A small 4,700 rpm motor drives a brush through two gear stages. This is the first gear, on the motor's shaft.
- Shaft: steel, 2 mm, lightly knurled to 2.012 from 2.2 to 5.5 mm off the motor's face; it ends at 5.7.
- Mating wheel: acetal, 56 teeth, module 0.5, 20 degrees, profile shift -0.3, face from 2.5 to 5.5 mm, centre distance 16.5 mm.
- Ratio of this stage: 5.6:1.
- Torque: 1 mN m running, 4 mN m when the brush jams.
- It must stay on the shaft for life without a key or screw.
- 300,000 a year.

The ratio sets 56 / 5.6 = 10 teeth. With so few, a plain 20-degree profile is undercut, so I shift it by +0.3, which removes most of that. This matches the wheel's -0.3, keeps the centre distance at 16.5 mm, and thickens the tooth's foot. The root circle becomes 4.05 mm, which leaves 1 mm of metal round the 2 mm bore.

That thin ring has to grip the knurl by interference alone. Plastic would creep there and let go, so it is free-cutting brass, turned and hobbed from bar. Tooth load is no issue: 4 mN m at 2.5 mm radius is 1.6 N.

It is 3.5 mm long and overlaps the wheel's face by 0.3 and 0.2 mm at its ends, so small errors in pressing don't cost tooth contact. The teeth are thinned by 0.07 mm for backlash.

The model, in OpenSCAD:

```openscad
// Side pinion.

$fn = 96;

SIDE_STAGE = [10, 56, 0.5];
SHIFT = 0.3;
BACKLASH = 0.07;
SHAFT_D = 2;

PINION_Z = [2.2, 5.7];
PINION_BORE = SHAFT_D;

ARC_STEPS = 12;
eps = 0.01;

function polar(r, degrees) = r * [cos(degrees), sin(degrees)];

// Points of the arc from a through b to c.
function arc(a, b, c) =
    let (
        u = b - a,
        v = c - a,
        centre = a + [v.y * (u * u) - u.y * (v * v), u.x * (v * v) - v.x * (u * u)] / (2 * cross(u, v)),
        from = a - centre,
        to = c - centre,
        start = atan2(from.y, from.x),
        sweep = atan2(cross(from, to), from * to)
    )
    [for (i = [0 : ARC_STEPS]) centre + polar(norm(from), start + sweep * i / ARC_STEPS)];

function involute(a) = tan(a) - a * PI / 180;

// Involute teeth of 20 degrees, the first on +x.
module teeth(count, module_size, shift) {
    pitch = count * module_size / 2;
    pressure = 20;
    base = pitch * cos(pressure);
    root = pitch - (1.25 - shift) * module_size;
    tip = pitch + (1 + shift) * module_size - 0.05;
    thick = (module_size * (PI / 2 + 2 * shift * tan(pressure)) - BACKLASH) / (2 * pitch) + involute(pressure);
    low = max(base, root);
    middle = (low + tip) / 2;

    function half(r) = (thick - involute(acos(min(base / r, 1)))) * 180 / PI;
    function corner(r, k, way) = polar(r, 360 * k / count + way * half(r));

    polygon([
        for (k = [0 : count - 1])
            each concat(
                low > root ? [corner(root, k, -1)] : [],
                arc(corner(low, k, -1), corner(middle, k, -1), corner(tip, k, -1)),
                arc(corner(tip, k, 1), corner(middle, k, 1), corner(low, k, 1)),
                low > root ? [corner(root, k, 1)] : []
            )
    ]);
}

module gear(stage) {
    translate([0, 0, PINION_Z[0]])
        difference() {
            linear_extrude(PINION_Z[1] - PINION_Z[0])
                teeth(stage[0], stage[2], SHIFT);
            translate([0, 0, -eps])
                cylinder(d = PINION_BORE, h = PINION_Z[1] - PINION_Z[0] + 2 * eps);
        }
}

gear(SIDE_STAGE);
```
